Inside one cheek of the fork that holds a swinging camera head, a row of gears brings the motor's torque to the head. Two equal idlers bridge the gap, so we need 300 a year.

Seen from the head's axis, the centres lie in one line: the head's gear at 0 with 44 teeth, the idlers at 19.5 and 36.5 mm, the motor's pinion at 49.5 with 18 teeth. All have module 0.5, and their 4 mm faces share one plane. Each idler turns freely on a fixed 3 mm dowel of unhardened stainless steel, which stands 5.8 mm out of the chamber's floor.

The chamber is 6.3 mm deep from floor to cover and reaches 13 mm to either side of the line. The teeth start 1.4 mm above its floor.

The head's clutch slips at 0.5 N m. The head swings at 30°/s, back and forth. The chamber is greased and closed.

The spacing gives the count. Idler to idler is 17 mm, which at module 0.5 means 34 teeth, and the distances to the other two gears agree.

At 0.5 N m the head's gear, 11 mm in pitch radius, passes on 45 N. An idler gets that on both sides, so its dowel carries about 91 N. The dowel reaches 5.7 mm into the bore, and over 3 x 5.7 mm that is 5.3 MPa at some 6 rpm. The bore rubs at only 1 mm/s, and brass runs on a plain stainless pin at that load and speed with grease alone, so there is no bush to fit. The gear is turned and hobbed from brass bar.

The hub is 8 mm across and 6 mm long, which makes the most of the chamber's depth: it keeps the gear from tilting and leaves 0.1 mm at the floor and 0.2 at the cover. No clips are needed. The bore has 0.1 of play on the dowel.

The part in build123d (millimetres):

```python
"""Idler gear, about its own axis. z counts from the fork's middle: the chamber's floor is at CHEEK, its cover at TRAIN_TOP."""

import math
from build123d import *

BACKLASH = 0.1
FINE_M = 0.5
FINE_FACE = 4
IDLER_Z = 34
CHEEK = 31
TRAIN_Y = 32.4
TRAIN_TOP = 37.3
IDLER_PIN = 3
CUT, BELOW, ABOVE = Mode.SUBTRACT, (Align.CENTER, Align.CENTER, Align.MAX), (Align.CENTER, Align.CENTER, Align.MIN)


def plan(z):
    return Plane.XY.offset(z)


def polar(r, angle, centre=(0, 0)):
    return centre[0] + r * math.cos(math.radians(angle)), centre[1] + r * math.sin(math.radians(angle))


def bored(places, d, depth):
    with Locations(*places):
        Cylinder(d / 2, depth, align=BELOW, mode=CUT)


def flank(module, teeth, backlash):
    """(radius, half the tooth's angle) at the root, the involute's start, the pitch circle and the tip; 20 degrees."""
    pitch_r = module * teeth / 2
    base_r, root_r = pitch_r * math.cos(math.radians(20)), pitch_r - 1.25 * module
    rolled = lambda r: math.tan(a := math.acos(min(base_r / r, 1))) - a
    half = lambda r: math.degrees((math.pi * module / 2 - backlash) / (2 * pitch_r) + rolled(pitch_r) - rolled(r))
    return [(r, half(r)) for r in (root_r, max(base_r, root_r), pitch_r, pitch_r + module)]


def toothed(module, teeth, plane):
    """A spur gear's outline, with a tooth on +x."""
    root, start, pitch, tip = flank(module, teeth, BACKLASH * module)
    with BuildSketch(plane) as sketch:
        with BuildLine():
            for k in range(teeth):
                at = lambda point, way, k=k: polar(point[0], 360 * k / teeth + way * point[1])
                for way in (-1, 1):
                    ThreePointArc(at(start, way), at(pitch, way), at(tip, way))
                    if start[0] > root[0]:
                        Line(at(root, way), at(start, way))
                Line(at(tip, -1), at(tip, 1))
                Line(at(root, 1), at(root, -1, k + 1))
        make_face()
    return sketch.sketch


with BuildPart() as p:
    with Locations((0, 0, CHEEK + 0.1)):
        Cylinder(4, TRAIN_TOP - CHEEK - 0.3, align=ABOVE)
    extrude(toothed(FINE_M, IDLER_Z, plan(TRAIN_Y)), FINE_FACE)
    bored([Pos(0, 0, TRAIN_TOP)], IDLER_PIN + 0.1, TRAIN_TOP)

result = p.part
```
